A signal cable leaves a dust-tight housing through a slot in its rear wall, and this piece holds it down. A 20 N tug must not reach the circuit inside.

Datum is the cable's axis at the wall's outer face, z up, in mm. The wall is 14 thick. The slot is 25 wide, open at the top, and ends below in a half-round bed of 6 radius with flat shoulders at z = 0. The cable has a soft sleeve there, 13 over all with a 2 mm wall. Two M3x20 cap screws go in from above, 8.5 either side of the axis and 7 in from the outer face, into threads 8 deep that start at z = 0.

A 2 mm lid rests on the wall at z = 21. Outside it the wall goes on as a rim 0.8 thick, up to z = 23, and should look unbroken. Sealant fills the slits. 150 a year.

The piece is a plug that completes the wall as well as a clamp. I mill it from 6061-T6 and anodise it like its surroundings.

Its half-round has the bed's 6 mm radius. Closed on the 13 mm sleeve, it presses the soft wall from 2 to 1.5 mm, and that grip has to take the tug, which a pull test must confirm. The underside stops 0.2 mm above the shoulders, so the screws always pull on the cable first.

The width is 24.8 mm, 0.1 mm free each side for sealant. The body ends 0.2 mm below the lid, so it can't lift it, and a 0.8 mm lip carries the rim on to z = 23.

The screw heads sit in counterbores at z = 14, under the lid, which leaves 6 mm of thread engaged. Between each screw hole and the half-round only 0.8 mm of metal remains at the lower edge. That is thin, but it only guides the sleeve.

CAD program (CadQuery, mm):

```python
"""Cable clamp."""

import cadquery as cq

BREAK = 0.3
CLEAR = {2: 2.4, 3: 3.4, 4: 4.5, 6: 6.6}
COUNTERBORE = {3: 6, 4: 7.5}
BASE_T = 9
GAP, TILT_T = 3, 7
TILT_Z = BASE_T + GAP
HEAD_L = 157
HEAD_H = 49
HEAD_Z = TILT_Z + TILT_T
RIM = 0.8
LID_T = 2
LEDGE = HEAD_H - LID_T
ROOM_L = 129
END_WALL = (HEAD_L - ROOM_L) / 2
CABLE_D, BOOT_WALL, SQUEEZE = 9, 2, 0.25
CABLE_ENTRY = (18, 45, 25, CABLE_D + 2 * BOOT_WALL * (1 - SQUEEZE))  # the axis's y and z in the whole product, width of the slot, bore
LID_GAP, CLAMP_GAP, CLAMP_PLAY, CLAMP_GRIP, CLAMP_INSET = 0.2, 0.2, 0.1, 14, 4


def clamp_screws(entry):
    y, _, width, _ = entry
    return [((END_WALL - HEAD_L) / 2, y + side * (width / 2 - CLAMP_INSET)) for side in (-1, 1)]


entry = CABLE_ENTRY

y, z, width, grip = entry
ledge = HEAD_Z + LEDGE - z
block = (
    cq.Workplane("XZ")
    .polyline([(0, CLAMP_GAP), (END_WALL, CLAMP_GAP), (END_WALL, ledge - LID_GAP), (RIM, ledge - LID_GAP),
               (RIM, ledge + LID_T), (BREAK, ledge + LID_T), (0, ledge + LID_T - BREAK)])
    .close()
    .extrude(width / 2 - CLAMP_PLAY, both=True)
    .cut(cq.Workplane("YZ").circle(grip / 2).extrude(END_WALL))
    .copyWorkplane(cq.Workplane("XY", origin=(0, 0, ledge)))
    .pushPoints([(END_WALL / 2, at - y) for _, at in clamp_screws(entry)])
    .cboreHole(CLEAR[3], COUNTERBORE[3], ledge - CLAMP_GRIP)
)

result = block
```
